- Guards the front of a force sensor that stands in a robot's foot against knocks and grit.
- The sensor must read all the force between leg and foot, so nothing may bridge it.
- Datum: the sensor's axis at the foot's top face; y toward the heel.
- Sensor: 76 across in the foot, 74 from 2 mm under the datum upward, standing 5 mm out of the foot. Its lead leaves sideways at about y = 15.
- Ankle piece above it: 78 across, underside 5 mm over the datum.
- Foot: flat back from y = −44. Forward of that it falls 11 mm in 71 and ends at y = −66. It has M3 threads at x ±16, y −54.
- Indoors, dry floors; 8 a year.

The cover belongs to the foot and must touch neither the sensor nor the ankle. Its top lies 4.5 mm over the foot, 0.5 under the ankle piece. A 77 mm cut-out leaves 1.5 mm round the sensor, which is 74 across there.

It is a solid crescent in PA12, printed in powder. At eight a year that needs no tool, and the sloped underside costs nothing extra. The underside follows the foot's fall, so the piece thickens from 4.5 mm to about 7.6 at the front edge, y = −64, and sits without a gap.

Its horns stop at y = −12, clear of the sensor's lead. Two 3.4 mm holes take M3 screws where the nylon is about 6 mm thick. A groove 1 mm wide and 0.7 deep runs down the middle.

The model, in build123d:

```python
"""Sensor cover. The origin is on the sensor's axis, 46 above the brief's datum: the foot's top face is z = -46."""

import math
from collections import namedtuple
from build123d import *

CLEAR = {3: 3.4, 4: 4.5, 5: 5.5, 6: 6.6, 8: 9.0}
SEAM = (1, 0.7)
SENSOR_D = 76
HUB_TOP, FOOT_UNDER, HEEL_RIDGE = -46, -84, -36
SENSOR_COVER_TOP, SENSOR_COVER_SCREWS = -41.5, [(-16, -54), (16, -54)]
X, Y, Z = Vector(1, 0, 0), Vector(0, 1, 0), Vector(0, 0, 1)
ADD, CUT, KEEP = Mode.ADD, Mode.SUBTRACT, Mode.INTERSECT
Boss = namedtuple("Boss", "u v r")  # a circle that an outline wraps


def on(axis, level, places):
    """Places on a plane across an axis, as points. They are (y, z) across x, (x, z) across y and (x, y) across z."""
    return [Vector({"x": (level, u, v), "y": (u, level, v), "z": (u, v, level)}[axis]) for u, v in places]


def mirrored(half):
    """An outline from its half on +u."""
    return [*half, *[(Boss(-p.u, p.v, p.r) if isinstance(p, Boss) else (-p[0], *p[1:])) for p in half[::-1] if p[0] != 0]]


def outline(nodes):
    """A face through corners (u, v), rounded corners (u, v, radius) and Boss circles."""
    if sum(a[0] * b[1] - b[0] * a[1] for a, b in zip(nodes, [*nodes[1:], nodes[0]])) < 0:
        nodes = nodes[::-1]
    lines, edges = [], []
    for a, b in zip(nodes, [*nodes[1:], nodes[0]]):
        (p, r), (q, s) = [(Vector(n[0], n[1]), n.r if isinstance(n, Boss) else 0) for n in (a, b)]
        run = (q - p).normalized().rotate(Axis.Z, math.degrees(math.asin((r - s) / (q - p).length)))
        lines.append([p + run.cross(Z) * r, q + run.cross(Z) * s, run])
    for node, before, after in zip(nodes, [lines[-1], *lines], lines):
        corner, bend = Vector(node[0], node[1]), before[2] - after[2]
        if isinstance(node, Boss):
            edges.append(Edge.make_three_point_arc(before[1], corner + bend.normalized() * node.r, after[0]))
        elif len(node) > 2 and node[2]:
            half = math.acos(before[2].dot(after[2])) / 2
            before[1], after[0] = corner - before[2] * node[2] * math.tan(half), corner + after[2] * node[2] * math.tan(half)
            edges.append(Edge.make_three_point_arc(before[1], corner - bend.normalized() * node[2] * (1 / math.cos(half) - 1), after[0]))
        else:
            edges.append(None)
    return Face(Wire([e for arc, line in zip(edges, lines) for e in (arc, Edge.make_line(*line[:2])) if e is not None]))


def disc(d, centre=(0, 0)):
    return Face(Wire([Edge.make_circle(d / 2, Plane((*centre, 0)))]))


def rectangle(u0, u1, v0, v1, r=0):
    return outline([(u0, v0, r), (u1, v0, r), (u1, v1, r), (u0, v1, r)])


def prism(axis, faces, start, end, mode=ADD, both=False):
    """Extrudes outlines along an axis, from start to end; both: on the other side of the middle too."""
    plane = {"x": Plane.YZ, "y": Plane.XZ, "z": Plane.XY}[axis]
    along = {"x": X, "y": Y, "z": Z}[axis]
    faces = [outline(f) if isinstance(f, list) else f for f in (faces if isinstance(faces, tuple) else (faces,))]
    spans = [(start, end), (-start, -end)] if both else [(start, end)]
    add([Solid.extrude((plane * f).moved(Pos(along * a)), along * (b - a)) for f in faces for a, b in spans], mode=mode)


def facing(at, way):
    """A place whose z points that way."""
    return Location(Plane(at, x_dir=Y if abs(Vector(way).X) > 0.9 else X, z_dir=way))


def sunk(points, way, d, depth):
    """Plain flat-bottomed holes, in bought units and printed pieces."""
    add([facing(p, way) * Solid.make_cylinder(d / 2, depth) for p in points], mode=CUT)


FOOT_SIDE = [(-115, FOOT_UNDER), (-115, -57), (-44, HUB_TOP), (52, HUB_TOP), (52, HEEL_RIDGE), (150, HEEL_RIDGE), (265, -60), (265, FOOT_UNDER)]

top = SENSOR_COVER_TOP
with BuildPart() as cover:  # it lies on the foot's hub, round the front of the force sensor
    prism("z", mirrored([(22, -64, 12), (45, -36, 16), (44, -12)]), FOOT_UNDER, top)
    prism("x", [*FOOT_SIDE[1:3], (0, HUB_TOP), (0, top), (FOOT_SIDE[1][0], top)], -50, 50, KEEP)
    prism("z", disc(SENSOR_D + 1), FOOT_UNDER, top, CUT)
    prism("z", rectangle(-SEAM[0] / 2, SEAM[0] / 2, -70, 0), top - SEAM[1], top, CUT)
    sunk(on("z", top, SENSOR_COVER_SCREWS), -Z, CLEAR[3], 10)

result = cover.part
```
